A robot arm stands on a column that a lift raises by 500 mm out of a cabinet. Sizes are from the column's axis and its lower end.
- Top: a welded head plate, 192 square, whose underside is at 910. The arm is bolted above it.
- Back: a guide plate, 316 wide, is welded flat to a face 100 mm behind the axis, from 0 to 370. The upper guide blocks are at 325.
- Outside: a rubber wiper seals against it all round as it slides, so the outside has to be smooth and of one section.
- Room: 240 mm square.
- Load at the top: 930 Nm of tilt in any direction, 1,530 Nm at peak, and 1,400 Nm of twist. The arm reaches 1,680 mm, so stiffness matters more than strength.
- 150 a year.

Tilt can come from any side and there is twist as well, which calls for a closed section. Square hollow section gives that, along with a flat back for the guide plate and an even outside for the wiper. It only needs sawing to 910 mm, and S235 welds without trouble.

The size is 200 x 200 with an 8 mm wall. Between the upper blocks and the head, 585 mm, a tilt of 930 Nm turns it by about 0.00007 rad, which is 0.12 mm at the end of the arm. A 100 x 100 x 5 tube would let the arm sink 1.6 mm. Stress is only 7 MPa at the peak load, with the tilt toward a corner and the twist on top.

The 192 mm head stands on the middle of the 8 mm wall, so its weld stays inside the tube's outline and passes the wiper. The 16 mm corner radius lets the wiper's lip follow round. But it is the tightest that EN 10219 allows on cold-formed tube with this wall: the corners may come as wide as 24 mm, and a lip shaped for 16 mm would then stand 3 mm off them and leak. So the tube has to be measured as delivered, and the wiper shaped to its corners and sides, before the wiper is fitted. The head's corners have to follow as well, with a radius 4 mm smaller than the tube's: the 12 mm that suits a 16 mm corner would leave the weld only 0.7 mm on a 24 mm one, and it would stand out and catch the lip.

The part in CadQuery (millimetres):

```python
"""Column."""

import cadquery as cq

COLUMN, COLUMN_WALL, COLUMN_R, COLUMN_Z = 200, 8, 16, 255
ARM_PLATE_T = 20
ARM_Z = 1203


def box_tube(w, h, wall, r, length):
    """Hollow section along z, from 0."""
    outer = cq.Workplane("XY").rect(w, h).extrude(length).edges("|Z").fillet(r)
    inner = (
        cq.Workplane("XY")
        .rect(w - 2 * wall, h - 2 * wall)
        .extrude(length)
        .edges("|Z")
        .fillet(max(r - wall, 1))
    )
    return outer.cut(inner)


HEAD_T = 18
HEAD_Z = ARM_Z - ARM_PLATE_T - HEAD_T

result = box_tube(COLUMN, COLUMN, COLUMN_WALL, COLUMN_R, HEAD_Z - COLUMN_Z)
```
